This is the fixed magnet body of a motor's spring-applied brake, 6,000 a year. Its front sits on a flat housing face with a 72 mm locating bore and three M5 threads; a 48 mm shaft turns through it inside a 152 mm cavity. From its rear face it must hold a ring coil (86.4 mm inside, 113.6 mm outside, 18 mm deep) and six 11 mm springs, each giving 233 N at 20.25 mm long. It also carries three 10.04 mm posts, whose M6 screws thread into it. The armature, a steel ring 69 to 142 mm in diameter, stands 0.25 mm off and must be pulled in against the springs. Springs, posts and screws share a 64 mm radius: springs every 60° from 15°, posts every 120° from 45°, screws every 120° from 105°. The coil's leads leave at 90°. Angles run anticlockwise, seen from the front. The brake holds 49 N m.

The body is both magnet core and bracket, so I make it of mild steel S235, turned from hollow bar, milled and zinc-plated. It is 142 mm across, to match the armature, and 26 mm long, with a 54 mm bore that clears the shaft by 3 mm. A 71.9 mm pilot, 2 mm high, centres it.

The coil groove is 19 mm deep, from 43 to 57 mm radius. The 7 mm floor left behind it gives 2π × 43 × 7 = 1,890 mm² for the flux, close to the 2,070 mm² of inner pole that faces the armature.

Spring pockets are 12 mm wide and 20 mm deep, so a spring is 20.25 mm long across the gap. They leave only 1 mm of wall on each side, the price of fitting the springs outside the coil. Posts press into seats 5 mm deep. The M5 heads are sunk 10 mm, and a 6 mm slot lets the leads out.

CAD program (FreeCAD, mm):

```python
"""Brake body. The front face is z = 0, with the pilot above it; the rear face is z = -26."""

import math

import FreeCAD as App
import Part
from FreeCAD import Vector

LEAD = 0.5
PILOT_PLAY = 0.1  # on diameter, in the housing's bore
FRONT_LIP_D = 72
BRAKE_D = 142
BRAKE_BORE = 54
BRAKE_L = 26
BRAKE_PILOT = 2
COIL_R0, COIL_R1, COIL_DEPTH, LEAD_SLOT_W, LEAD_SLOT_DEPTH = 43, 57, 19, 6, 9
BRAKE_CIRCLE_R, SPRING_ANGLE, POST_ANGLE, BRAKE_SCREW_ANGLE = 64, 15, 45, 105
BRAKE_SCREW_SINK = 10
SPRINGS = 6
SPRING_POCKET_D = 12
SPRING_POCKET = 20
POST_D = 10
POST_SINK = 5
THREAD = {3: (0.5, 2.5, 3.4), 4: (0.7, 3.3, 4.5), 5: (0.8, 4.2, 5.5), 6: (1, 5, 6.6)}


def section(corners):
    """Half a section through (r, z) corners, to revolve about z."""
    points = [Vector(r, 0, z) for r, z in corners]
    return Part.Face(Part.makePolygon(points + points[:1]))


def cylinders(radius, height, z, count, start_angle):
    """Upright cylinders from z, evenly spaced on the brake's circle."""
    angles = [math.radians(start_angle + i * 360 / count) for i in range(count)]
    return [Part.makeCylinder(radius, height, Vector(BRAKE_CIRCLE_R * math.cos(a), BRAKE_CIRCLE_R * math.sin(a), z))
            for a in angles]


BRAKE_PILOT_PROFILE = [(FRONT_LIP_D / 2 - LEAD, BRAKE_PILOT), ((FRONT_LIP_D - PILOT_PLAY) / 2, BRAKE_PILOT - LEAD), ((FRONT_LIP_D - PILOT_PLAY) / 2, 0),
                       (BRAKE_D / 2 - LEAD, 0), (BRAKE_D / 2, -LEAD)]

floor = COIL_DEPTH - BRAKE_L
profile = section([(BRAKE_BORE / 2, BRAKE_PILOT), *BRAKE_PILOT_PROFILE, (BRAKE_D / 2, -BRAKE_L), (COIL_R1, -BRAKE_L), (COIL_R1, floor),
                   (COIL_R0, floor), (COIL_R0, -BRAKE_L), (BRAKE_BORE / 2, -BRAKE_L)])
body = Part.makeSolid(profile.revolve(Vector(0, 0, 0), Vector(0, 0, 1), 360).Shells[0])

pockets = cylinders(SPRING_POCKET_D / 2, SPRING_POCKET, -BRAKE_L, SPRINGS, SPRING_ANGLE)
pockets += cylinders(POST_D / 2, POST_SINK, -BRAKE_L, 3, POST_ANGLE)
pockets += cylinders(5, BRAKE_SCREW_SINK, -BRAKE_L, 3, BRAKE_SCREW_ANGLE)

holes = cylinders(6 / 2, BRAKE_L + 2, -BRAKE_L - 1, 3, POST_ANGLE)
holes += cylinders(THREAD[5][2] / 2, BRAKE_L + 2, -BRAKE_L - 1, 3, BRAKE_SCREW_ANGLE)

slot_length = BRAKE_D / 2 - COIL_R1 + 4
lead_slot = Part.makeBox(LEAD_SLOT_W, slot_length, LEAD_SLOT_DEPTH,
                         Vector(-LEAD_SLOT_W / 2, BRAKE_CIRCLE_R - slot_length / 2, -BRAKE_L))

for tool in pockets + holes + [lead_slot]:
    body = body.cut(tool)

result = body.removeSplitter()
Part.show(result)
```
